An operator console hangs on the front edge of a hollow steel panel, and this part gives its two M8 bolts a hold inside the panel, which is welded shut. The edge is a 3 mm strip between two skins that stand 50 mm apart inside. Taking the console's cable passage as datum, a 22 mm hole, the bolts sit 45 mm above and below it. They are 25 mm long and pass a 12 mm bracket and the strip first. The console weighs about 18 kg, 190 mm to one side; someone may also pull it forward with 250 N at 285 mm, and the bracket's far edge is 22 mm from the bolts. 60 a year.

Nobody can hold a nut inside a closed panel, so the threads must be in the part itself. I cut it by laser from 12 mm S235, tap it M8 and weld it behind the strip before the panel is closed.

The forward pull decides the thread. The bracket pivots on its edge 22 mm beyond the bolts, so 250 N acts at 307 mm and makes 77 N m, and each bolt sees 1.7 kN. After bracket and strip, 10 mm of the bolt is left for the pad. That is more than its diameter and does not come out at the back.

The pad is 50 mm wide, so it fills the space between the skins and can be welded to one of them too. It is 160 mm high, which leaves 35 mm beyond each bolt and spreads the pull along the thin strip. The 22 mm cable hole lies midway between the threads.

The part in OpenSCAD (millimetres):

```openscad
// Bracket pad. Welded behind the edge strip; takes the console's bolts.

$fn = 96;

PANEL_CORE = 50;
BRACKET_PAD_H = 160;
BRACKET_Z = 1460;
BRACKET_T = 12;
BRACKET_PORT_D = 22;

PANEL_BRACKET_SCREWS = [BRACKET_Z - 45, BRACKET_Z + 45];

module pad() {
    // (x, z), looking toward -y
    rotate([90, 0, 0])
        translate([0, 0, -BRACKET_T])
            linear_extrude(height = BRACKET_T)
                difference() {
                    square([PANEL_CORE, BRACKET_PAD_H], center = true);
                    for (z = PANEL_BRACKET_SCREWS)
                        translate([0, z - BRACKET_Z])
                            circle(d = 8);
                    circle(d = BRACKET_PORT_D);
                }
}

pad();
```
